The cook holds a popcorn pot by this piece, bare-handed, and shakes it for up to 4 minutes.

- It goes on the ends of two steel rods that lie side by side, 10 × 5 mm together. Their last 20 mm are pressed flat and measure 9.8 × 4 mm as a pair. The rods reach 55 mm behind the front face.
- The rear end takes a screw eye with a 3 × 16 mm shank, for hanging.
- Room in the carton: 180 mm long, 55 mm across.
- Pull along the axis: 200 N. Bending at the front face: 4.6 N·m.
- Outdoors, with greasy hands, rain and hand washing. The rods arrive nearly cold.
- Number needed: 20,000 a year.

A bare hand wants a warm, dry surface. Acacia gives that, and a plain cone is quick to turn: 132 mm long, 23 mm at the front and 40 mm at the rear, so the hand can't slide off the end. Edges are rounded to 2 mm. The wood is stained and varnished against grease and rain.

One drilled bore, 10.7 × 55 mm, takes both rods. It just clears the flattened ends, which are 10.6 mm over their corners, and leaves 6 mm of wood round it at the front. Epoxy fills the rest and keys on the flats. A 200 N pull over the bore's 1,850 mm² is 0.11 MPa.

A pilot hole of 2.1 × 18 mm in the rear face guides the eye's 3 mm thread and keeps it from splitting the wood. More than 50 mm of solid wood remains between the two holes.

The part in FreeCAD (millimetres):

```python
"""Grip."""

from math import radians, tan

import FreeCAD as App
import Part
from FreeCAD import Vector

GRIP_L, GRIP_FRONT_D, GRIP_REAR_D, GRIP_EDGE = 132, 23, 40, 2
GRIP_BORE = 10.7  # over the corners of the two tangs, which lie back to back
ROD_SEAT = 55
EYE_PILOT = 2.1
EYE_PILOT_DEPTH = 18
DRILL_POINT = 118


def drill_tip(d):
    return d / 2 / tan(radians(DRILL_POINT / 2))


def drilled(d, depth):
    """A blind hole from z = 0 along +z, with the drill's point."""
    bore = Part.makeCylinder(d / 2, depth)
    point = Part.makeCone(d / 2, 0, drill_tip(d), Vector(0, 0, depth))
    return bore.fuse(point)


grip = Part.makeCone(GRIP_FRONT_D / 2, GRIP_REAR_D / 2, GRIP_L)
rims = [e for e in grip.Edges if isinstance(e.Curve, Part.Circle)]
grip = grip.makeFillet(GRIP_EDGE, rims)
grip = grip.cut(drilled(GRIP_BORE, ROD_SEAT))

eye_pilot = drilled(EYE_PILOT, EYE_PILOT_DEPTH)
eye_pilot.rotate(Vector(0, 0, 0), Vector(1, 0, 0), 180)
eye_pilot.translate(Vector(0, 0, GRIP_L))
grip = grip.cut(eye_pilot)

result = grip
Part.show(result)
```
